Owners lift model cars by the servo lead. This part holds the lead where it leaves the servo's case, so that a 10 N pull does not reach the solder joints. Sizes in millimetres from the lead's axis, in the outer end face of the case.
- The lead is three round wires, each 1.2 across, side by side.
- The opening in the case is 5.2 wide and 2.2 high, centred on the axis, in a wall 1.2 thick; over the inner half of the wall its top edge lies 0.7 higher. It is split along its top edge, so the part is laid in and clamped as the case closes.
- It may stand out 4 from the case, and reach 3 inward from the outer face.
- The wires must not be bent sharply at the exit.
- It goes onto the lead before soldering.
- 50,000 a year.

The part has to grip the wires and be gripped by the case, so it must be soft: moulded TPE.

The slot is 3.5 x 1 mm for wires that measure 3.6 x 1.2 together, so it is tight on all three. The neck is 2.6 mm high in an opening of 2.2, and closing the case squeezes it further onto the wires. Whether that holds 10 N needs a pull test.

Friction in the opening need not hold the part itself. Flanges of 6.6 x 3.8 mm lie on both sides of the wall, 1.3 mm apart, to keep it from being drawn out or pushed in.

Outside, a nose 2.1 mm long tapers away from the flange and supports the wires where they begin to bend. With the flange it stands out 3.2 mm.

The part in CadQuery (millimetres):

```python
"""Strain relief. Origin: on the lead's axis, in the end face of the case."""

import cadquery as cq

EDGE_R = 0.25
WALL = 1.2
LEAD_IN = 0.3
RELIEF = 0.1
NOSE_L, NOSE_W, NOSE_H, FLANGE_T, FLANGE_W, FLANGE_H = 2.1, 5.3, 2.7, 1.1, 6.6, 3.8
NECK_W, NECK_H, INNER_FLANGE_T = 5.2, 2.6, 0.9
GRIP_W, GRIP_H = 3.5, 1  # the slot in the relief is tight on the three wires


def rounded_rect(width, height, radius):
    return cq.Sketch().rect(width, height).vertices().fillet(radius).reset()


flange = (
    cq.Workplane("YZ")
    .placeSketch(rounded_rect(FLANGE_W, FLANGE_H, 0.8))
    .extrude(-FLANGE_T)
    .faces("<X")
    .edges()
    .fillet(0.5)
)
nose = (
    cq.Workplane(cq.Plane(origin=(-FLANGE_T, 0, 0), xDir=(0, 1, 0), normal=(-1, 0, 0)))
    .placeSketch(rounded_rect(NOSE_W, NOSE_H, 0.5))
    .extrude(NOSE_L, taper=3)
    .faces("<X")
    .edges()
    .fillet(EDGE_R)
)
# neck in the notch, and the flange behind the wall
neck = (
    cq.Workplane("YZ")
    .placeSketch(rounded_rect(NECK_W, NECK_H, LEAD_IN))
    .extrude(WALL + RELIEF)
)
inner_flange = (
    cq.Workplane("YZ", origin=(WALL + RELIEF, 0, 0))
    .placeSketch(rounded_rect(FLANGE_W, FLANGE_H, 0.8))
    .extrude(INNER_FLANGE_T)
)
grip = cq.Workplane("YZ").slot2D(GRIP_W, GRIP_H).extrude(FLANGE_T + NOSE_L, both=True)

relief = flange.union(nose).union(neck).union(inner_flange).cut(grip)

result = relief
```
